We need the front cross wall of a welded robot frame, 300 a year. Heights are from the ground, widths from the centreline, depths from the wall's front face.
- A U-shaped tunnel, outside ±129, walls 3 mm, runs through it from 54 to 218 high. Its walls are slotted from 207 up. A computer stands in it through your plane, up to 135 high.
- Side frames: inner faces at ±315.5, from 54 to 223 high.
- Above 223, stay within ±218; lights stand outside.
- The deck plate rests at 352, held by M6 screws at ±170, 18 behind the face.
- Cable looms pass on 12 mm rails at ±190, undersides at 268. More cables cross the middle between 235 and 300.
- Each front caster pushes up with 550 N, 92 ahead of the face, on a plate at 130 to 138.
- Two ribs at ±129 to 134 bring 240 N m from a mast.

The wall ties tunnel, side frames and deck together, so it is one 3 mm steel sheet, laser-cut, with a single fold, then welded and coated with the frame.

Its outline is stepped: ±315.5 up to 223 mm to meet the side frames, ±215 above that to clear the lights. At the top a 30 mm flange turns back under the deck plate. Its 8.7 mm holes take clinched M6 nuts, because 3 mm of sheet is too little thread.

Below 160 mm the middle is open, which leaves 25 mm over the computer. Slots 3.6 mm wide run on up to 207 and drop over the tunnel's walls, so the two sheets locate each other before welding. The web between the walls stays whole from 160 to 231, where casters and mast load it.

A 190 x 77 mm window passes the middle cables, and two of 53 x 58 mm pass the looms, whose rails lie on their sills. Each wing has one more window above the caster plate.

The part in build123d (millimetres):

```python
"""Front bulkhead. Drawn with its lower edge at z = 0, which is 54 above the ground, and its front face at y = 0."""

from build123d import *

WIDTH = 650
DECK = 360
CORNER_R = 115
CORNER_X = WIDTH / 2 - CORNER_R
STRIP_T, GUARD_T, PANEL_T, FRAME_T = 3, 2, 1.5, 3
BODY_R = CORNER_R - STRIP_T
BODY_X = CORNER_X + BODY_R
PANEL_X = BODY_X - GUARD_T
FRAME_X = PANEL_X - PANEL_T
SHELF_Z = 223
TOP_T = 8
TOP_Z = DECK - TOP_T
TOP_SCREW = (170, 240)
WELL_X = 218
FLOOR_Z = 54
TUNNEL_X = 129
BULKHEAD_Y = 255
HALVING_Z = 207
INNER_X = FRAME_X - FRAME_T
RAIL_X = 190
RAIL_Z = 268
CLINCH = {4: 5.4, 5: 6.4, 6: 8.7}  # holes for self-clinching nuts
CUT = Mode.SUBTRACT


def box(x0, x1, y0, y1, r=0, mode=Mode.ADD):
    """A rectangle between limits, in the open sketch."""
    with Locations(((x0 + x1) / 2, (y0 + y1) / 2)):
        if r:
            RectangleRounded(abs(x1 - x0), abs(y1 - y0), r, mode=mode)
        else:
            Rectangle(abs(x1 - x0), abs(y1 - y0), mode=mode)


def circles(points, d, mode=CUT):
    with Locations(*points):
        Circle(d / 2, mode=mode)


def outline(corners):
    """A face through corners (u, v) or (u, v, radius)."""
    points = [c[:2] for c in corners]
    clockwise = sum(a[0] * b[1] - a[1] * b[0] for a, b in zip(points, points[1:] + points[:1])) < 0
    with BuildSketch() as face:
        Polygon(*(points[::-1] if clockwise else points), align=None)
        for u, v, r in (c for c in corners if len(c) == 3):
            fillet(face.vertices().sort_by_distance((u, v, 0))[0], r)
    return face.sketch


def folded(points, t, r):
    """The section of a sheet whose outside runs through the points, turning left, with inside radius r."""
    ways = [(Vector(b) - Vector(a)).normalized() for a, b in zip(points, points[1:])]
    lefts = [Vector(-w.Y, w.X) for w in ways]
    inside = [Vector(p) + (a + b) * (t / (1 + a.dot(b))) for p, a, b in zip(points, lefts[:1] + lefts, lefts + lefts[-1:])]
    inside = [(p.X, p.Y) for p in inside[::-1]]
    return outline([points[0], *((*p, r + t) for p in points[1:-1]), points[-1], inside[0], *((*p, r) for p in inside[1:-1]), inside[-1]])


def prism(face, plane, start, end, mode=Mode.ADD):
    extrude(plane.offset(start) * face, end - start, dir=plane.z_dir, mode=mode)


def block(x0, x1, y0, y1, z0, z1, r=0, plane=Plane.XY, mode=Mode.ADD):
    with BuildSketch() as face:
        box(x0, x1, y0, y1, r)
    prism(face.sketch, plane, z0, z1, mode)


def rounds(d, z0, z1, points=((0, 0),), plane=Plane.XY, mode=Mode.ADD):
    with BuildSketch() as face:
        circles(points, d, Mode.ADD)
    prism(face.sketch, plane, z0, z1, mode)


def holes(d, z0, z1, points=((0, 0),), plane=Plane.XY):
    rounds(d, z0, z1, points, plane, CUT)


def bulkhead(headroom):
    """It straddles the tunnel's walls and spans between them down to this height."""
    with BuildPart() as piece:
        height, shoulder = TOP_Z - FLOOR_Z, SHELF_Z - FLOOR_Z
        prism(folded([(30, height), (0, height), (0, 0)], FRAME_T, FRAME_T), Plane.YZ, 3 - WELL_X, WELL_X - 3)
        block(-INNER_X, INNER_X, 0, FRAME_T, 0, shoulder)
        with BuildSketch(Plane.XZ):
            box(-TUNNEL_X, TUNNEL_X, 0, headroom - FLOOR_Z)
            for s in (-1, 1):
                box(s * (TUNNEL_X - FRAME_T - 0.5), s * (TUNNEL_X + 0.1), 0, HALVING_Z - FLOOR_Z)
                box(s * (RAIL_X - 38), s * (RAIL_X + 15), RAIL_Z - FLOOR_Z, height - 26, 6)
        extrude(amount=-FRAME_T, mode=CUT)
        holes(CLINCH[6], height - FRAME_T, height, [(s * TOP_SCREW[0], BULKHEAD_Y + FRAME_T - TOP_SCREW[1]) for s in (-1, 1)])
    return piece.part


with BuildPart() as piece:
    add(bulkhead(160))
    block(-95, 95, SHELF_Z + 8 - FLOOR_Z, TOP_Z - 44 - FLOOR_Z, -FRAME_T, 0, 20, Plane.XZ, CUT)
    for s in (-1, 1):
        block(s * 175, s * 290, 100, SHELF_Z - FLOOR_Z - 22, -FRAME_T, 0, 15, Plane.XZ, CUT)

result = piece.part
```
